The filler cap of a 10 litre spray tank leaks unless something seals its roof against the neck. The neck's flat rim is 86.4 mm inside and 92.4 mm outside. With the cap turned tight by hand, 1.7 mm is left between rim and roof. Under the roof the cap has a shallow round ledge, 92.8 mm across and 0.6 mm deep, to hold the seal; below that it widens for its thread.

The seal must stay in the cap each time it comes off, and must leave free an 8 mm vent hole whose centre is 29.4 mm from the cap's middle. It meets water, diluted pesticides and sun, with only slight pressure. We need 400 a year.

Two flat faces with slight pressure need only a flat ring. It is cut from 2 mm EPDM sheet, which stands up to water, weather and most water-based sprays; the volume would not repay a mould for so simple a shape.

In the 1.7 mm gap the rubber is squeezed by 0.3 mm, or 15%, which a hand can manage over the whole rim. The outside is 93.5 mm, 0.7 mm larger than the ledge, so the ring is pressed in and stays with the cap.

The bore is 80 mm. That is 3.2 mm inside the rim on each side, so the seal still covers the rim if the cap sits a little off centre, and the wider ring is easier to press in flat. The vent hole reaches only 33.4 mm from the middle and stays well clear.

CAD program (build123d, mm):

```python
"""Cap gasket. It is pressed into the cap, behind the thread."""

from build123d import *

NECK_D = 96
RIDGE_GRIP = 1.5
GASKET_T = 2


def section(points):
    """The half section (radius, height) of a round piece."""
    return Face(Wire.make_polygon([(r, 0, z) for r, z in points]))


def turned(points):
    with BuildPart() as piece:
        revolve(section(points), Axis.Z)
    return piece.part


outside = NECK_D - 2 * RIDGE_GRIP + 0.5
bore = NECK_D - 16
height = GASKET_T

result = turned([(bore / 2, 0), (outside / 2, 0), (outside / 2, height), (bore / 2, height)])
```
